The sprocket that turns a wash basket must give way when a tooth lands between two windows of the basket's ring. Gearbox and sprocket therefore sit on a swinging plate. Sizes are (x, y) from the sprocket's shaft, x pointing away from the basket.

- Pivot: a 12 mm shoulder screw at (-26, -480). A second at (0, 170) holds the plate down and stops it both ways.
- Swing: the shaft moves back at least 18 mm, for 8 mm of tooth and 10 mm of buffer travel, and hardly sideways.
- The plate slides on a flat plastic sheet; nothing may stand out below.
- Gearbox foot: 105 mm in diameter, on top, four M8 countersunk screws from below on an 85 mm circle. A 35 mm shaft passes through.
- A spring seat, 36 mm wide, stands on top at (-37, 220). The spring gives 130 N at the sprocket, against 60 N from the teeth.
- A fixed lug stands at x = -64, y = 202 to 238, with a weld round its foot.
- 40 a year.

A long arm makes a swing almost a straight slide. Turning 2.2° about a pivot 480 mm away moves the shaft 18.4 mm back and only 1.4 mm aside, so the teeth stay in line with their windows.

The plate is 10 mm stainless 304, laser-cut. Its body is 120 × 490 mm, and an arm tapers from 80 mm to 36 mm at the pivot. The pivot hole is reamed to 12.2 mm, because play there would show at the sprocket. For the second screw there is a curved slot, 12.4 mm wide, struck about the pivot; its ends are the stops, so no separate ones are needed.

The gearbox's screws are countersunk from below, which keeps the sliding face flat. Of the 10 mm, 5.5 mm remain under the countersinks. The shaft's hole is 37 mm, 1 mm clear all round, since shaft and plate move together.

One corner is notched by 15 × 55 mm. Without the notch, the edge would pass 4 mm from the fixed lug and foul its weld.

CAD program (CadQuery, mm):

```python
"""Drive plate."""

import math
import cadquery as cq

PLATE = 10  # thickness
PIVOT_HOLE = 12.2
SWING_PIVOT = (-26, -480)
SWING_SLOT = (0, 170)
SWING = 2.2
SWING_PLATE = (120, 490)
FLANGE_PCD = 85
ANCHOR_NOTCH = (30, 110)


def polar(r, degrees):
    return (r * math.cos(math.radians(degrees)), r * math.sin(math.radians(degrees)))


def swing_arm(root, width):
    """The outline of an arm from a root at this y out to the drive plate's pivot."""
    x, y = SWING_PIVOT
    return [(x - 18, root), (x - 18, y - 10), (x - 8, y - 20), (x + 8, y - 20), (x + 18, y - 10), (x - 18 + width, root)]


def swing_blank(t):
    notch = (
        cq.Workplane("XY")
        .center(-SWING_PLATE[0] / 2, SWING_PLATE[1] / 2)
        .rect(*ANCHOR_NOTCH)
        .extrude(t)
        .edges("|Z")
        .fillet(5)
    )
    arm = cq.Workplane("XY").polyline(swing_arm(-SWING_PLATE[1] / 2, 80)).close().extrude(t)
    return cq.Workplane("XY").rect(*SWING_PLATE).extrude(t).edges("|Z").fillet(10).cut(notch).union(arm)


dx, dy = SWING_SLOT[0] - SWING_PIVOT[0], SWING_SLOT[1] - SWING_PIVOT[1]
swing_radius = math.hypot(dx, dy)
swing_start = math.degrees(math.atan2(dy, dx))


def swing_arc(r):
    """The start, middle and end of the swing at this radius about the pivot."""
    points = [polar(r, swing_start + SWING * k / 2) for k in range(3)]
    return [(SWING_PIVOT[0] + x, SWING_PIVOT[1] + y) for x, y in points]


outer = swing_arc(swing_radius + 12.4 / 2)
inner = swing_arc(swing_radius - 12.4 / 2)
slot = (
    cq.Workplane("XY")
    .moveTo(*outer[0])
    .threePointArc(outer[1], outer[2])
    .tangentArcPoint(inner[2], relative=False)
    .threePointArc(inner[1], inner[0])
    .tangentArcPoint(outer[0], relative=False)
    .close()
    .extrude(PLATE)
)

plate = (
    swing_blank(PLATE)
    .cut(slot)
    .faces(">Z")
    .workplane(origin=(0, 0, 0))
    .hole(37)
    .moveTo(*SWING_PIVOT)
    .hole(PIVOT_HOLE)
    .faces("<Z")
    .workplane(origin=(0, 0, 0))
    .polarArray(FLANGE_PCD / 2, 45, 360, 4)
    .cskHole(9, 18, 90)
)

result = plate
```
